In a drone's motor, a 17 mm steel shaft runs in two 6003 bearings. Their outer rings sit against shoulders of an aluminium housing, 33 mm apart. A screw at the shaft's end clamps the inner rings with up to 8 kN, and something must stand between those rings to take it.

The inner rings are 22.8 mm across at their faces. Between the bearings the housing's bore is 31 mm and stands still, while shaft and inner rings turn at up to 2,500 rpm. The motor warms to about 90 °C, and the bearings must be neither squeezed nor loosened by that.

Dry and sealed in by the bearings. 1,200 a year.

The clamping force has to pass from one inner ring to the other without loading the balls, so the ring is as long as the housing's shoulders are apart: 33 mm.

Material follows from heat. A steel ring would grow less than the aluminium housing: over 33 mm and 70 K the difference is about 0.026 mm. In 6061 both grow alike.

The bore is 17.2 mm, to slip over the shaft. Outside it is 22 mm, inside the inner rings' 22.8 mm, so it can't touch the seals, and it turns with 4.5 mm of air to the housing. Its ends have 0.3 mm chamfers, which leave 127 mm² of face; 8 kN press on that with 63 MPa.

It is turned, bored and parted off in one chucking, then faced to length, since parallel ends matter more here than any diameter.

The part in CadQuery (millimetres):

```python
"""Bearing spacer."""

import cadquery as cq

TABLE_Z = 30
SHAFT_D = 17
BEARING_W = 10
BEARING_TOP = 83

SPACER_L = BEARING_TOP - TABLE_Z - 2 * BEARING_W
BEARING_SPACER = [
    (SHAFT_D / 2 + 0.1, 0),
    (SHAFT_D / 2 + 2.2, 0),
    (SHAFT_D / 2 + 2.5, 0.3),
    (SHAFT_D / 2 + 2.5, SPACER_L - 0.3),
    (SHAFT_D / 2 + 2.2, SPACER_L),
    (SHAFT_D / 2 + 0.1, SPACER_L),
]

spacer = (
    cq.Workplane("XZ")
    .polyline(BEARING_SPACER)
    .close()
    .revolve(360, (0, 0, 0), (0, 1, 0))
)

result = spacer
```
